- Job: close the bottom of a robot's hollow head, fix it to the neck and carry the face display.
- Datum: the neck's axis and top face; the front is −y.
- Neck: 90 across, with a boss 39.6 across and 6 high, a 24 mm way for a cable, and M5 threads at (±30, 12) and (0, 32). The screws are 30 long and driven from above.
- Head shell: 2.5 mm ABS, bonded in front. Its inside flares from radius 60 at the datum to about 80 at 18 mm up.
- Rear shell: removable, held by two 2.9 × 9.5 tapping screws at 50° and 130°, 6 mm up, square to the shell.
- Visor: ahead of y = −44, from 11 mm up, inner radius 69.7 at its foot.
- Display bracket: two 2.9 mm tapping screws at (±36, −22).
- Load: a 65 N push, 134 mm up; beyond that the robot tips over.
- 100 a year.

One piece has to match a flaring shell, centre on a boss and take screws from three directions. At 100 a year I print it, in PETG, which stays flat in thick pieces and holds tapping screws.

The rim follows the shell's inside, from radius 60 at the bottom to 77 near the top, so the front shell has a broad face to bond to. At the front the radius drops to 68 and clears the visor by 1.7 mm. It steps out again at y = −43, 1 mm behind the visor's rear edges. It is printed top down: each layer is then no larger than the last, and the rim needs no support.

A recess 40 across and 6.5 deep drops over the neck's boss, with a 1 mm lead-in. The three neck screws fit one way only, so the head can't be fitted turned.

The floor is 18 mm thick. The rear shell's screws slope upward and still end inside it. A 65 N push gives 8.7 N m. Tilting back over the neck's edge, that is about 120 N on each of the two front neck screws.

The part in CadQuery (millimetres):

```python
"""Head floor."""

import math
import cadquery as cq


def sin(degrees):
    return math.sin(math.radians(degrees))


def cos(degrees):
    return math.cos(math.radians(degrees))


CLEARANCE = {2.9: 3.2, 3: 3.4, 4: 4.5, 4.2: 4.5, 5: 5.5, 6: 6.6, 8: 9}  # holes for screws
PILOT = {2.9: 2.3, 4.2: 3.3}  # holes for tapping screws
THIN_WALL = 2.5
GLUE = 0.12
NECK_Z = 1330
HEIGHT, HEAD_R = 1600, 136
CHEEK_TURN, CHIN_R = 25, 220
VISOR_BACK = -44
HEAD_FLOOR_R = 77
HEAD_FLOOR_T = 18
NECK_PILOT = 40
NECK_PILOT_H = 6
NECK_BORE = 24
NAPE_TURNS, NAPE_UP = (50, 130), 6  # two screws hold the rear half to the floor
HEAD_SCREWS = [(-30, 12), (30, 12), (0, 32)]  # they fit one way only, and are driven from above while the rear half is off
FACE_Y = -50
FACE_FOOT_HOLES = [(-36, 18), (36, 18)]
STANDOFF_H = 10

# centre of the chin's arc: its distance beyond the axis, and its height above the floor's underside
CHIN_X = (CHIN_R - HEAD_R) * cos(CHEEK_TURN)
CHIN_Z = HEIGHT - HEAD_R + (CHIN_R - HEAD_R) * sin(CHEEK_TURN) - NECK_Z


def head_radius(z, wall=0):
    """Radius of the head at this height above the floor's underside, inside a wall."""
    return math.sqrt((CHIN_R - wall) ** 2 - (z - CHIN_Z) ** 2) - CHIN_X


def radial(turn, radius, z, lean=0):
    """The plane that faces away from the robot's axis at this bearing."""
    return cq.Plane(
        origin=(radius * cos(turn), radius * sin(turn), z),
        xDir=(-sin(turn), cos(turn), 0),
        normal=(cos(lean) * cos(turn), cos(lean) * sin(turn), sin(lean)),
    )


def nape_screws():
    lean = math.degrees(math.asin((NAPE_UP - CHIN_Z) / CHIN_R))
    return [radial(turn, head_radius(NAPE_UP), NAPE_UP, lean) for turn in NAPE_TURNS]


wall = THIN_WALL + GLUE / 2
outline = (
    cq.Workplane("XY")
    .circle(HEAD_FLOOR_R)
    .extrude(HEAD_FLOOR_T)
    .cut(
        cq.Workplane("XY")
        .box(200, 100, HEAD_FLOOR_T, centered=(True, False, False))
        .translate((0, VISOR_BACK + 1 - 100, 0))
    )  # room for the visor
    .union(cq.Workplane("XY").circle(HEAD_R / 2).extrude(HEAD_FLOOR_T))
)

floor = (
    cq.Workplane("XZ")
    .moveTo(0, 0)
    .lineTo(head_radius(0, wall), 0)
    .threePointArc(
        (head_radius(HEAD_FLOOR_T / 2, wall), HEAD_FLOOR_T / 2),
        (head_radius(HEAD_FLOOR_T, wall), HEAD_FLOOR_T),
    )
    .lineTo(0, HEAD_FLOOR_T)
    .close()
    .revolve(360, (0, 0, 0), (0, 1, 0))
    .intersect(outline)
)

# seat for the neck, with a lead-in
floor = (
    floor.cut(cq.Workplane("XY").circle(NECK_PILOT / 2).extrude(NECK_PILOT_H + 0.5))
    .faces("<Z")
    .edges(cq.selectors.RadiusNthSelector(0))
    .chamfer(1)
)

floor = (
    floor.cut(cq.Workplane("XY").circle(NECK_BORE / 2).extrude(HEAD_FLOOR_T))
    .cut(cq.Workplane("XY").pushPoints(HEAD_SCREWS).circle(CLEARANCE[5] / 2).extrude(HEAD_FLOOR_T))
    .cut(
        cq.Workplane("XY")
        .pushPoints([(x, FACE_Y + STANDOFF_H + y) for x, y in FACE_FOOT_HOLES])
        .circle(PILOT[2.9] / 2)
        .extrude(HEAD_FLOOR_T)
    )
)
for seat in nape_screws():
    floor = floor.cut(cq.Workplane(seat).circle(PILOT[2.9] / 2).extrude(100, both=True))

result = floor
```
